A robot's turret has a plastic hood over its motors, open on the right. This part closes the rear half of that opening and holds the hood's edge. It stands indoors, in dust and splashes. We need 1,000 a year.

Datum: the turret's machined face is y = 0, with y to the left, x forward and z up.
- Turret: M6 threads at x 62, z 484 and 562. A motor flange begins at x = 85.
- Hood: rim at y = 3, outer edges at x = -104 and z = 653, with a 50 mm corner between. From x = 66 the top edge slopes down to z = 638 at x = 90. The wall is 3.5 thick and leans inward by 2.9°. It has screw holes at y 16.4: one in the rear wall at z 540, one in the top at x 0. Both take M5 from outside.
- A small sheet cover is screwed to the right face with M5 at z 578, x -45 and 5. Nobody can reach behind.
- A harness passes through: keep x -75 to 15 free below z = 465.

The plate carries only itself, the hood's edge and a small cover, so 2 mm DC01 is enough, laser cut, folded and powder coated. A die wouldn't pay for one flat plate with two bends.

Its outline follows the hood 1 mm inside the outer edge, with a 49 mm corner, and stops at x = 80, short of the motor. Two M6 screws hold it to the turret.

Two tabs, 24 wide, fold in behind the hood's wall. They bend by 92.9° instead of 90°, so they lie flat against the leaning plastic and the screws don't pull it out of shape. Slots 3 mm wide beside each tab keep the bend from tearing the edge.

The holes in the tabs and the two for the small cover are 7 mm, +0.1/0, each for an M5 weld nut behind, since no spanner gets there. A hexagon weld nut to DIN 929 centres itself with a 7 mm collar. The usual 5.5 mm clearance hole for M5 is 1.5 mm too small for it, and the nut couldn't sit down to be welded.

The lower edge is cut away from x = -82 to 24 up to z = 480, which leaves the harness its way out.

The model, in OpenSCAD:

```openscad
// Hood plate.

$fn = 192;
eps = 0.01;

CLEARANCE = 6.6;    // M6
WELD_NUT_HOLE = 7;  // +0.1/0, for the centring collar of a nut to DIN 929

thickness = 2;
bend_radius = thickness;  // inside

HOOD_RIM = 3;
HOOD_DRAFT = atan2(10, 200 - HOOD_RIM);

// Flanges: the middle of the bent edge, and the direction each one faces
HOOD_TABS = [[[-96.4, 540], 180], [[0, 645.4], 90]];
tab_width = 24;
tab_length = 20;
tab_angle = 90 + HOOD_DRAFT;

// Corners: x, z, radius
HOOD_PLATE = [
    [-103, 420, 3], [-82, 420, 3], [-82, 480, 10], [24, 480, 10],
    [40, 462, 6], [80, 462, 3], [80, 643, 3], [66, 652, 10],
    [15, 652, 2], [15, 642, 0], [12, 642, 0], [12, 645.4, 0],
    [-12, 645.4, 0], [-12, 642, 0], [-15, 642, 0], [-15, 652, 2],
    [-103, 652, 49], [-103, 555, 2], [-93, 555, 0], [-93, 552, 0],
    [-96.4, 552, 0], [-96.4, 528, 0], [-93, 528, 0], [-93, 525, 0],
    [-103, 525, 2]
];

HOOD_PLATE_SCREWS = [[62, 484], [62, 562]];
CABLE_BOX_SCREWS = [[-45, 578], [5, 578]];

function spot(c) = [c[0], c[1]];
function unit(v) = v / norm(v);

// The points of one corner, given the directions to the corners before and after it
function corner_arc(at, r, back, on) =
    r == 0 ? [at] :
    let (half = acos(back * on) / 2,
         centre = at + unit(back + on) * r / sin(half),
         first = at + back * r / tan(half) - centre,
         start = atan2(first[1], first[0]),
         sweep = sign(cross(on, back)) * (180 - 2 * half),
         n = ceil($fn * abs(sweep) / 360))
    [for (i = [0 : n]) centre + r * [cos(start + sweep * i / n), sin(start + sweep * i / n)]];

// A polygon of (u, v, radius) corners
module outline(corners) {
    n = len(corners);
    polygon([for (k = [0 : n - 1])
        let (at = spot(corners[k]),
             back = unit(spot(corners[(k + n - 1) % n]) - at),
             on = unit(spot(corners[(k + 1) % n]) - at))
        each corner_arc(at, corners[k][2], back, on)]);
}

// Side view of a flange with its bend: x outward, y through the sheet
module tab_profile() {
    outer = bend_radius + thickness;
    n = ceil($fn * tab_angle / 360);
    along = (tab_length + 1) * [cos(tab_angle), -sin(tab_angle)];
    function on_bend(r, a) = [r * sin(a), r * cos(a) - bend_radius];
    polygon(concat(
        [[-eps, thickness]],
        [for (i = [0 : n]) on_bend(outer, tab_angle * i / n)],
        [on_bend(outer, tab_angle) + along, on_bend(bend_radius, tab_angle) + along],
        [for (i = [n : -1 : 0]) on_bend(bend_radius, tab_angle * i / n)],
        [[-eps, 0]]
    ));
}

// A flange on the edge through the origin, with x along the bend and y outward
module tab() {
    w = tab_width / 2;
    intersection() {
        rotate([90, 0, 90])
            linear_extrude(tab_width + 2, center = true)
                tab_profile();
        translate([0, 0, -bend_radius])
            rotate([-tab_angle, 0, 0])
                translate([0, 0, bend_radius - 5])
                    linear_extrude(5 + thickness + 1)
                        difference() {
                            outline([[-w, -10, 0], [w, -10, 0], [w, tab_length, 3], [-w, tab_length, 3]]);
                            translate([0, 12]) circle(d = WELD_NUT_HOLE);
                        }
    }
}

module panel() {
    linear_extrude(thickness)
        difference() {
            outline(HOOD_PLATE);
            for (p = HOOD_PLATE_SCREWS) translate(p) circle(d = CLEARANCE);
            for (p = CABLE_BOX_SCREWS) translate(p) circle(d = WELD_NUT_HOLE);
        }
}

translate([0, thickness, 0])
    rotate([90, 0, 0])
        union() {
            panel();
            for (t = HOOD_TABS)
                translate(t[0]) rotate(t[1] - 90) tab();
        }
```
